Each arm of a toy quadcopter has a lamp on its underside that shows the pilot which way it points. This part closes the lamp's pocket and passes the light. Datum: the pocket's ceiling and centre; "down" is toward the ground.

- Pocket: 17.0 × 6.0 mm at the ceiling, long side along the arm, widening downward by 0.6 degrees a side, with corners of about 1.3 mm.
- The arm's skin is 5.1 mm down at the centre. It rises outward at 5.7 degrees and is curved across the arm to an 8.6 mm radius. The part must lie flush with it.
- The ceiling is 1 mm thick. At each end a slot 2.8 mm wide, from 6.6 to 8.5 mm from the centre, opens into the arm.
- A 3 mm LED comes 2.4 mm down through the ceiling.
- No load but handling and grass. Fitted by hand from below, without tools or glue.
- 800,000 a year.

The part must be clear, and it must bend once without cracking as it goes in. Polycarbonate does both; clear polystyrene would snap. It is injection moulded.

The floor is 1 mm thick and follows the arm's slope and its 8.6 mm curve, so the skin runs on unbroken. It stays about 1.7 mm below the LED. Two side walls stand on it and meet the pocket's ceiling, which sets the depth. The outline is about 0.3 mm under the pocket in length and width.

At each end a hook 2.4 mm wide goes up through the slot and catches on top of the ceiling, with 0.2 mm of play. It must spring in by 0.37 mm. The hook on the outer end is the shorter, as the skin rises there: about 4.5 mm free length and 1.1 mm thick, so the strain is 1.5 × 1.1 × 0.37 / 4.5² = 3%. That is acceptable for one fitting. The side walls stop short of the ends, which leaves the hooks free to bend.

The model, in CadQuery:

```python
"""Light lens. Flush with the arm; two hooks snap over the lamp pocket's end walls.
The origin is 3.4 mm above the centre of the pocket's ceiling; +z is up, and +x points outward along the arm."""

import math
import cadquery as cq

WALL = 1
BELLY = 13.5
ARM_AT = 95
ARM_BOTTOM = 6.5
CROWN = 45  # how far the rounding of the toy's underside reaches out from its centre
LAMP_AT, LAMP_SIZE, LAMP_ROOF = 75.5, (17, 6), -3.4
LENS_WALL, LENS_CURVE, HOOK_WIDTH, HOOK_BARB = 1, 8.6, 2.4, 0.35
LENS_CATCH = LAMP_ROOF + WALL + 0.2


def ridge(centre, at_pod, along):
    """Depth of the arm's underside below z = 0, at a distance along from the toy's centre: round at the centre, running out straight toward the arm's end."""
    return centre - (centre - at_pod) * (math.hypot(along, CROWN) - CROWN) / (math.hypot(ARM_AT, CROWN) - CROWN)


def block(x, y, z, draft=0.6, corner=0):
    """A rib, pad or window between those limits that narrows from z[0] toward z[1]."""
    profile = cq.Sketch().rect(abs(x[1] - x[0]), abs(y[1] - y[0]))
    if corner:
        profile = profile.vertices().fillet(corner).reset()
    plane = cq.Plane((sum(x) / 2, sum(y) / 2, z[0]), (1, 0, 0), (0, 0, z[1] - z[0]))
    return cq.Workplane(plane).placeSketch(profile).extrude(abs(z[1] - z[0]), taper=draft)


def about(middle, width):
    return middle - width / 2, middle + width / 2


def lens_floor():
    """The plane that touches the arm's underside at the lamp."""
    slope = (ridge(BELLY, ARM_BOTTOM, LAMP_AT - 1) - ridge(BELLY, ARM_BOTTOM, LAMP_AT + 1)) / 2
    return cq.Plane((0, 0, -ridge(BELLY, ARM_BOTTOM, LAMP_AT)), (1, 0, slope), (-slope, 0, 1))


def barrel(radius):
    """A cylinder along the arm, centred LENS_CURVE above the lens floor."""
    return (
        cq.Workplane(lens_floor())
        .transformed(offset=(0, 0, LENS_CURVE), rotate=(0, 90, 0))
        .cylinder(40, radius)
    )


length, width, catch = LAMP_SIZE[0] - 0.2, LAMP_SIZE[1] - 0.2, LENS_CATCH
lens = block(about(0, length), about(0, width), (-BELLY + 3, LAMP_ROOF), 0.6, 1.2).intersect(barrel(LENS_CURVE))

hollow = block(about(0, length + 2), about(0, width - 2 * LENS_WALL - 0.1), (0, -BELLY))
for side in (-1, 1):
    hollow = hollow.union(block((side * (length / 2 - 2.4), side * length), about(0, width + 2), (0, -BELLY), 0.6))
lens = lens.cut(hollow.intersect(barrel(LENS_CURVE - LENS_WALL)))

for side in (-1, 1):
    end, root = length / 2 - 0.03, lens_floor().toWorldCoords((side * length / 2, 0, 0.6)).z
    hook = ((end - LENS_WALL - 0.1, root), (end, root), (end + 0.06, catch), (end + HOOK_BARB + 0.13, catch), (end + HOOK_BARB + 0.13, catch + 0.3), (end - 0.2, catch + 1.7), (end - LENS_WALL + 0.05, catch + 1.7))
    lens = lens.union(
        cq.Workplane("XZ")
        .polyline([(side * x, z) for x, z in hook])
        .close()
        .extrude(HOOK_WIDTH / 2, both=True)
    )

result = lens
```
